On a microscope stage a knob moves a brass slide-carrying bar sideways, 18 mm each way from its middle position. The knob's pinion has 17 teeth of module 0.3 and an upright axis 5.25 mm from the bar's rear face. Its teeth stand from 0.3 to 4.3 mm above the plate on which the bar slides. At mid-travel the pinion is 22 mm from the middle of the 92 mm long, 4.5 mm high bar. Design the toothed part that the pinion drives. A bearing post stands 4.25 mm from the bar's face, and a scale lip covers the gap from 4.3 mm above the plate. The hardest twist on the knob is 0.3 N m. 200 a year.

A twist of 0.3 N m on a 2.55 mm pitch radius is 118 N at the teeth. On 3.5 mm of face that bends them to roughly 118 / (3.5 x 0.3 x 0.48) = 234 MPa, so I use C45 steel, not the bar's brass. The teeth are milled straight.

The rack is 3 mm deep, with its pitch line 2.7 mm from the bar, which is where a 2.55 mm pinion at 5.25 mm meets it. It is 3.5 mm high and sits 0.5 mm above the plate, so it doesn't rub there and passes 0.3 mm under the scale lip.

Forty-five gaps cover 20.7 mm each way, enough for the 18 mm of travel. The strip is 59 mm long and ends flush with the bar. It is soft-soldered on: over 59 x 3.5 mm the joint sees only about 0.6 MPa, and no screws weaken the small section. The rack is finished black.

The part in FreeCAD (millimetres):

```python
"""Cross rack. The origin is on the bar's rear face, 0.5 mm above the plate and 22 mm from the bar's middle, level with the pinion's axis at mid-travel; x points to the pinion and z up."""

import math
import FreeCAD as App
import Part
from FreeCAD import Vector

BACKLASH = 0.04
STAGE_MODULE = 0.3
BAR_L = 92
CROSS_RACK_T = 3
CROSS_Y = 22
CROSS_GAPS = range(-22, 23)
PZ = Vector(0, 0, 1)


def slope(degrees):
    return math.tan(math.radians(degrees))


def rack_teeth(plane, module, gaps, width):
    """Gaps along the plane's x; its origin is on the pitch line and the teeth point along its y."""
    half = [math.pi * module / 4 + BACKLASH / 2 + y * slope(20) for y in (-1.25 * module, module)]
    solids = []
    for k in gaps:
        x = k * math.pi * module
        outline = Part.makePolygon([
            Vector(x - half[0], -1.25 * module, -width / 2),
            Vector(x + half[0], -1.25 * module, -width / 2),
            Vector(x + half[1], module, -width / 2),
            Vector(x - half[1], module, -width / 2),
            Vector(x - half[0], -1.25 * module, -width / 2),
        ])
        solids.append(Part.Face(outline).extrude(PZ * width))
    teeth = Part.makeCompound(solids)
    teeth.Placement = plane
    return teeth


bar = Part.makeBox(CROSS_RACK_T, BAR_L / 2 - CROSS_Y + 35, 3.5, Vector(0, -35, 0))
pitch_line = App.Placement(Vector(CROSS_RACK_T - STAGE_MODULE, 0, 0), App.Rotation(PZ, -90))
rack = bar.cut(rack_teeth(pitch_line, STAGE_MODULE, CROSS_GAPS, 8))

result = rack
Part.show(result)
```
